At each end of a welding positioner's beam, a rotating faceplate runs in a cartridge that is held in a cast arm. This piece joins cartridge to arm. It is live with weld current, so it must not touch the arm or its screws.

From the arm's milled seat, on the turning axis:
- A phenolic ring, 3 mm thick, 336 mm outside and 254 mm inside, covers the seat and lines the arm's bore.
- The arm has twelve M8 threads on a 310 mm circle. Their insulating bushes are 10.8 mm across and 9 mm long, with a flange of 17 × 2 mm, under 1.6 mm washers.
- The cartridge comes from inside. It has a pilot of 200 mm, 8 mm long, and twelve M8 screws on a 224 mm circle, which reach 16 mm past its flange.
- A shaft seal, 200 mm outside and 12 mm wide, goes in from the front. Grease must not escape at the cartridge's flange.

Worst loads, in an emergency stop: 3,240 N m, or 32 kN along the axis. 80 a year.

The cartridge and the seal both want 200 mm, so one straight bore serves them from either end. The ring is 25 mm long, and between the 8 mm pilot and the 12 mm seal 5 mm stays free.

A flange of 336 mm, 13 mm thick, lies on the phenolic ring, and a 253.8 mm pilot centres in it. Pilot and bore are finished in one holding, because together they set the faceplate's axis.

The twelve outer holes are 11 mm, for the insulating bushes. Counterbores of 18 × 3.6 mm take the bush's flange and the washer flush. At 3,240 N m each screw's share is 3,240 / 0.155 / 12 = 1.7 kN, which friction at the phenolic ring's faces can hold: at 0.15 it takes 12 kN of preload.

The cartridge screws go into M8 threads with 16 mm of engagement, two diameters. A face groove inside their circle takes an O-ring of 206 mm where the cartridge is filled with grease.

Mild steel plate is plasma-cut, milled, drilled and zinc-plated.

The part in CadQuery (millimetres):

```python
"""Bearing ring."""

import math
import cadquery as cq

GROUND_25 = 25
LEAD_IN = 1  # chamfer of bores and spigots
EDGE_BREAK = 0.5  # chamfer of the cut edges that a hand meets
WIDE_PLAY = 0.2  # of the pilot in the phenolic ring, on the diameter
CLEAR = {4: 4.5, 5: 5.5, 6: 6.6, 8: 9, 10: 11, 12: 13.5, 16: 17.5}
SINK = {8: 15, 10: 18, 12: 20}  # counterbores for ISO 4762 heads
WASHER = {6: (6.4, 12, 1.6), 8: (8.4, 16, 1.6), 12: (13, 24, 2.5), 16: (17, 30, 3)}


def polar(d, angles):
    return [(d / 2 * math.cos(math.radians(a)), d / 2 * math.sin(math.radians(a))) for a in angles]


def circle_of(d, count, start=0):
    return polar(d, [start + 360 * k / count for k in range(count)])


REDUCER_110 = dict(pilot=200, bolts=circle_of(224, 12, 15))
O_RING_CORD = 3
O_RING_GROOVE = 4
FACE_GROOVE_DEEP = 2.4
RING_D = 336
RING_T = 16
RING_SCREWS = circle_of(310, 12)
RING_PILOT_L = GROUND_25 - RING_T
INSULATOR_T, INSULATOR_BORE = 3, 254  # keeps the weld current out of the bearings and the earth cores
SCREW_BUSH = dict(bore=8.2, d=10.8, l=9, flange=17, flange_t=2)
RING_SINK = SCREW_BUSH["flange_t"] + WASHER[8][2]
REDUCER_O_RING = 206


def top(z):
    return cq.Workplane("XY", origin=(0, 0, z))


def bottom(z):
    """A face that looks down; its y runs backward."""
    return cq.Workplane(cq.Plane(origin=(0, 0, z), xDir=(1, 0, 0), normal=(0, 0, -1)))


def make_bearing_ring():
    bore, pilot = REDUCER_110["pilot"], INSULATOR_BORE - WIDE_PLAY
    flange = (
        top(-RING_T)
        .circle(RING_D / 2)
        .extrude(RING_T - INSULATOR_T)
        .faces("<Z").edges().chamfer(EDGE_BREAK)
    )
    spigot = (
        top(-INSULATOR_T)
        .circle(pilot / 2)
        .extrude(INSULATOR_T + RING_PILOT_L)
        .faces(">Z").edges().chamfer(LEAD_IN)
    )
    ring = (
        flange.union(spigot)
        .cut(top(-RING_T).circle(bore / 2).extrude(GROUND_25))
        .faces("<Z or >Z").edges(cq.selectors.RadiusNthSelector(0)).chamfer(LEAD_IN)
    )
    # the groove for the O-ring
    groove = (
        top(RING_PILOT_L)
        .circle((REDUCER_O_RING + O_RING_CORD + O_RING_GROOVE) / 2)
        .circle((REDUCER_O_RING + O_RING_CORD - O_RING_GROOVE) / 2)
        .extrude(-FACE_GROOVE_DEEP)
    )
    return (
        ring.cut(groove)
        .copyWorkplane(bottom(-RING_T))
        .pushPoints(RING_SCREWS)
        .cboreHole(CLEAR[10], SINK[10], RING_SINK)  # for M8 in insulating bushes
        .copyWorkplane(top(RING_PILOT_L))
        .pushPoints(REDUCER_110["bolts"])
        .hole(8)
    )


result = make_bearing_ring()
```
